The weigh cell's lever is too light at its long end. It needs 3.7 g more there, so that lever, coil and this piece together balance the pan and about half of the 620 g range.

The piece sits on the coil's axis, 60 mm from the lever's pivot, on a flat 14 mm square of aluminium sheet. The top of that sheet is 1.5 mm above the pivot's height. An M3 screw on the same axis clamps the stack, and its head is 5.6 mm across.

Keep the centre of mass close to the pivot's height, because mass above it makes the reading follow tilt. A wire hole in the lever leaves a radius of 10 mm free round the axis, and a circuit board passes 15 mm above the sheet. A strong magnet lies about 15 mm below, so the piece mustn't be magnetic. It stays dry, at 5 to 40 °C. We need 3,000 a year.

The task is 3.7 g in a low, non-magnetic piece. Brass C360 suits it: it is dense, isn't drawn by the magnet and turns quickly from bar.

A disc 14 mm across and 3 mm thick with a 3.2 mm hole has 438 mm³, and 438 × 8.5 / 1000 = 3.7 g. Its centre of mass lies 1.5 mm above the sheet, so 3 mm above the pivot. In aluminium the same disc would have to be 9.4 mm thick, with its centre 6.2 mm above the pivot, and the lever would feel tilt more.

The 14 mm diameter is as wide as the sheet below, so the whole disc is supported, and it stays 3 mm short of the wire hole. The hole clears the M3 screw by 0.1 mm all round. A shift of that size changes the disc's moment by 0.1 / 60, under 0.2%. Both faces are flat, since the screw clamps through them.

The part in OpenSCAD (millimetres):

```openscad
// Counterweight.

$fn = 96;

counter_d = 14;  // the lever balances at half load
counter_bore = 3.2;
counter_h = 3;

eps = 0.01;

difference() {
    cylinder(d = counter_d, h = counter_h);
    translate([0, 0, -eps])
        cylinder(d = counter_bore, h = counter_h + 2 * eps);
}
```
